Electrical gear on an outdoor vehicle lies in an open-topped steel pan, 230 x 396.8 outside, with walls 2.5 thick. A flat lid of the same outline, with 3 mm corners, closes it and lies 2 mm above the rim when tight. Four M4 screws pass through the lid at ±103.5 and ±145 from the pan's centre, into lugs 18 square that stand level with the rim. Design the seal that keeps rain, dust and hose spray out between lid and rim. The lid comes off for repairs and must seal again afterwards. One is used per vehicle, 100 a year.

The gap is 2 mm, and both the sheet-metal rim and the lid wander by some tenths. A soft closed-cell EPDM sponge follows that with little force from four small screws, and its cells don't soak up water. At 3 mm thick it is squeezed by a third at the nominal gap.

The foam alone can't hold that gap. An M4 screw tightened to only 1 N m pulls with about 1.2 kN, and the foam resists with some tens of newtons per screw. With nothing solid beside it, the screws could crush it nearly flat at the lugs instead of by 1 mm; there it would take a set, the lid would bow, and it might not seal again after a repair. The four holes are therefore 8 mm wide, where the screws alone would need 4.5, and each takes a steel spacer 8 outside, 4.5 inside and 2 long, on which the lid is screwed tight. Four spacers go with each gasket. They are stuck to the lid as it is, so that none drops among the electrical gear when the lid comes off.

It is cut in one piece from sheet, so there are no joints at the corners. The outline equals the lid's, 230 x 396.8 with 3 mm corners, which makes it easy to place when it is stuck to the lid. The frame is 20 wide, nearly the full reach of the lugs. The four 8 mm holes therefore have at least 4.5 mm of foam on either side, and the rim presses into unbroken foam outside them.

The model, in build123d:

```python
"""Shelf gasket."""

from build123d import *

SIDES = (-1, 1)  # right, left
TUBE_W = 40
INNER_RAIL_Y = 220
WELL_W = 2 * INNER_RAIL_Y - TUBE_W
BOX_LUG = 18
TRAY_T = 2.5
SHELF_L = 230
GASKET_T = 3
GASKET_W = 20
SPACER_D = 8  # steel spacers, 2 long, stand in the holes and hold the lid off the rim
SHELF_LUG_Y = 145
WASHER = {6: (6.4, 12, 1.6), 8: (8.4, 16, 1.6), 10: (10.5, 20, 2), 12: (13, 37, 3)}


def pad(sketch, plane, depth, mode=Mode.ADD):
    extrude(plane * sketch, depth, dir=plane.z_dir, mode=mode)


def pins(points, d, z0, z1, plane=Plane.XY, mode=Mode.ADD):
    with BuildSketch() as sketch:
        with Locations(*points):
            Circle(d / 2)
    pad(sketch.sketch, plane.offset(z0), z1 - z0, mode)


def holes(points, d, z0, z1, plane=Plane.XY):
    pins(points, d, z0, z1, plane, Mode.SUBTRACT)


def blocks(points, length, width, z0, z1, radius=0, plane=Plane.XY, mode=Mode.ADD):
    with BuildSketch() as sketch:
        with Locations(*points):
            RectangleRounded(length, width, radius) if radius else Rectangle(length, width)
    pad(sketch.sketch, plane.offset(z0), z1 - z0, mode)


MIDDLE = [(0, 0)]
SHELF_W = WELL_W - 2 * WASHER[6][2]  # the pan hangs between two rails 400 apart, with a 1.6 mm packing washer on each side
SHELF_LUGS = [(i * (SHELF_L / 2 - TRAY_T - BOX_LUG / 2), j * SHELF_LUG_Y) for i in SIDES for j in SIDES]

with BuildPart() as gasket:
    blocks(MIDDLE, SHELF_L, SHELF_W, 0, GASKET_T, 3)
    blocks(MIDDLE, SHELF_L - 2 * GASKET_W, SHELF_W - 2 * GASKET_W, 0, GASKET_T, 3, mode=Mode.SUBTRACT)
    holes(SHELF_LUGS, SPACER_D, 0, GASKET_T)

result = gasket.part
```
